Under a robot vacuum, a cover keeps the main roller in its floating frame, lets dirt in, and comes off by hand to clear hair; 60,000 a year. From the floor under the roller's middle, the roller is 38 mm across, its axis 19 mm up and its brushed length 169 mm; its blades have gaps at 33 mm to each side. The frame's lower face is at 5 mm. Its front wall, 19.7 to 21.5 mm ahead, has windows 9 mm wide from height 9.85, centred 62 mm to each side. Behind, two catches reach height 8.45, with inner faces 41.15 mm to each side, 31.5 to 42.5 mm back, and a wall stands 41.7 mm back. The cover must hold a scraper, 1.5 mm thick, 22 mm back, by five tabs 11.8 mm wide at 35 mm pitch, and support a 14 mm square bearing block at the roller's right end, 91 to 97 mm out. The opening in the robot's belly is 212 by 70 mm; on a sill, up to 17 N presses the cover upward.

The cover has to come off by hand, without tools. It hooks in at the front with two tongues, 8 mm wide, and swings shut onto two latches. Finger and thumb pinch the latch tabs, 82 mm apart, toward each other. Each tooth bites about 0.55 mm, on a bowed strip about 1.1 mm thick that gives way without a separate spring. Ribs near the rear wall keep the cover from sliding back off its tongues.

It is injection moulded ABS, a plate 210 × 66 × 2 mm that lies flat on the frame, so a sill presses on the frame and not on the latches. Windows under the tongues and latches let the mould reach them without slides.

The mouth is 182 × 34 mm. Two bars, 1.6 mm wide, cross it where the blades have gaps, and keep rug edges out. The scraper's tabs button into five slots, 0.04 mm tighter than the rubber. Two small uprights hold the bearing block from below and endways.

The part in build123d (millimetres):

```python
"""Brush cover. The origin lies on the floor, 37 mm ahead of the roller's middle; x points to the robot's left, y to its rear and z up."""

from build123d import *

DRAFT = 0.7
PRESS = 0.04
SHUT_OFF = 4  # lean of an edge beside which steel shuts on steel
ROLLER_Y = 37
ROLLER_Z = 19
BRUSH_COVER, MOUTH, GUARD_X, SOLE_Z, FRAME_Z = (105, 15, 81), (91, 22, 56), 33, 3, 5
COVER_FIELD, COVER_STEP, SEAM = (93, 19.5, 76.5), 74.5, (0.8, 0.4)  # half width, front and back of the line round the cover's mouth; the line across each wing; their width and depth
LATCH, FINGER_HOLE = (41, 74.5, 6.5), (53, 67.5, 78.4)  # place and width of a latch's tab; outer end, front and back of the hole beside it
BLOCK_X = -91
BLOCK_W = 14
BLOCK_T = 6


def rectangle(x0, x1, y0, y1):
    return [(x0, y0), (x1, y0), (x1, y1), (x0, y1)]


def sketch(outline, grow=0.0):
    with BuildSketch() as plan:
        if isinstance(outline, list):
            Polygon(*outline, align=None)
        else:
            add(outline)
        if grow:
            offset(amount=grow, kind=Kind.INTERSECTION)
    return plan.sketch


def rise(outline, z0, z1, taper=DRAFT, grow=0.0):
    with BuildPart() as body:
        extrude(sketch(outline, grow), abs(z1 - z0), dir=(0, 0, 1))
        if taper:
            draft([f for f in body.faces() if abs(f.normal_at().Z) < 0.5], Plane.XY, taper)
        if z1 < z0:
            mirror(about=Plane.XY, mode=Mode.REPLACE)
    return Pos(0, 0, z0) * body.part


def block(x0, x1, y0, y1, z0, z1, taper=DRAFT):
    return rise(rectangle(x0, x1, y0, y1), z0, z1, taper)


def along_x(outline, x0, x1, taper=0.0):
    return Plane.YZ * rise(outline, x0, x1, taper)


def along_y(outline, y0, y1, taper=0.0):
    return Plane.XZ * rise(outline, -y0, -y1, taper)


def both(*shapes):
    return [s for shape in shapes for s in (shape, shape.mirror(Plane.YZ))]


def cut(*shapes):
    add(list(shapes), mode=Mode.SUBTRACT)


def keep(shape):
    add(shape, mode=Mode.INTERSECT)


FRONT_HOOKS = 62
FRONT_HOOK_Y = 17.55
FRONT_CATCH = 10
LATCH_Z = 8.5
SCRAPER_Y, SCRAPER_T, SCRAPER_TABS = 59, 1.5, (-70, -35, 0, 35, 70)
TONGUE, TONGUE_W, COVER_RIB = 2, 8, (60, 86, 1.5, 3)  # the front tongues; ends, thickness and height of the ribs that keep them in their windows
LATCH_BOW = [(-6.2, FRAME_Z - 0.5), (-5, FRAME_Z - 0.5), (-4.85, 11.8), (-4.2, 12.5), (-1.9, 12.5), (-1.3, 11.8), (-1.2, SOLE_Z), (-0.1, SOLE_Z), (0, LATCH_Z), (0.7, LATCH_Z), (0.65, LATCH_Z + 0.6),
             (-0.1, 11), (-0.15, 12.4), (-1.4, 13.6), (-4.8, 13.6), (-6.05, 12.4)]


def latch_of(section):
    """A section, measured from the latch's tab, over the latch's width."""
    x, y, width = LATCH
    with BuildPart() as latch:
        add([block(-10, 10, -width / 2, width / 2, FRAME_Z, z, lean) for z, lean in ((0, DRAFT), (20, SHUT_OFF))])
        keep(along_y(section, -width, width))
    return Pos(x, y) * latch.part


def tongue_of(section):
    """A section (y, z) over the width of a front tongue."""
    return along_x(section, 0, BRUSH_COVER[0]) & block(FRONT_HOOKS - TONGUE_W / 2, FRONT_HOOKS + TONGUE_W / 2, 0, 30, FRAME_Z - 0.5, FRONT_CATCH + 3, SHUT_OFF)


half, front, back = BRUSH_COVER
y, z, (x0, x1, thick, high), wall = FRONT_HOOK_Y, FRONT_CATCH, COVER_RIB, back - 2.55
tongue = [(y, FRAME_Z - 0.5), (y + 1.5, FRAME_Z - 0.5), (y + 1.2, z + 1), (y + 0.4, z + 1.8), (y - TONGUE + 0.5, z + 1.8), (y - TONGUE, z + 1), (y - TONGUE - 0.03, z), (y - 0.1, z)]
with BuildPart() as cover:
    add(block(-half, half, front, back, FRAME_Z, SOLE_Z, 20))
    cut(*[block(a, b, *MOUTH[1:], SOLE_Z - 0.1, FRAME_Z + 0.1, 3) for a, b in ((-MOUTH[0], -GUARD_X - 0.8), (-GUARD_X + 0.8, GUARD_X - 0.8), (GUARD_X + 0.8, MOUTH[0]))])
    cut(*[block(x - 6, x + 6, SCRAPER_Y - SCRAPER_T / 2 + PRESS / 2, SCRAPER_Y + SCRAPER_T / 2 - PRESS / 2, SOLE_Z - 1, FRAME_Z + 1, 0) for x in SCRAPER_TABS])
    # two bowed latches that finger and thumb pinch together, grips, two front tongues, the locating ribs, and the cradle of the bearing block
    cut(*both(block(LATCH[0] - 5.1, *FINGER_HOLE, SOLE_Z - 0.1, FRAME_Z + 0.1, 3), block(31, LATCH[0] - 4, *FINGER_HOLE[1:], SOLE_Z - 0.1, SOLE_Z + 0.6, 10),
              block(FRONT_HOOKS - 4.6, FRONT_HOOKS + 4.6, front - 1, FRONT_HOOK_Y, SOLE_Z - 0.1, FRAME_Z + 0.1, 3),
              *[block(x, x + 1.2, 65, 71, SOLE_Z - 0.1, SOLE_Z + 0.5, 10) for x in (66, 69, 72, 75, 78)]))
    groove = lambda x0, x1, y0, y1: block(x0 - SEAM[0] / 2, x1 + SEAM[0] / 2, y0 - SEAM[0] / 2, y1 + SEAM[0] / 2, SOLE_Z - 0.1, SOLE_Z + SEAM[1], 10)
    field, first, last = COVER_FIELD
    cut(groove(-field, field, first, first), groove(-field, field, last, last), *both(groove(field, field, first, last), groove(field, half, COVER_STEP, COVER_STEP)))
    add(both(latch_of(LATCH_BOW), tongue_of(tongue),
             along_x([(wall - thick, FRAME_Z - 0.5), (wall, FRAME_Z - 0.5), (wall - 0.04, FRAME_Z + high - 1), (wall - 0.7, FRAME_Z + high), (wall - thick + 0.05, FRAME_Z + high)], 0, half)
             & block(x0, x1, 60, 90, FRAME_Z - 0.5, FRAME_Z + high + 1, 1)))
    add([block(BLOCK_X - BLOCK_T - 0.8, BLOCK_X - 0.8, ROLLER_Y - 1, ROLLER_Y + 1, FRAME_Z - 1, ROLLER_Z - BLOCK_W / 2 - 0.05), block(BLOCK_X - BLOCK_T - 2.2, BLOCK_X - BLOCK_T + 0.05, ROLLER_Y - 4, ROLLER_Y + 4, FRAME_Z - 1, ROLLER_Z - 3)])

result = cover.part
```
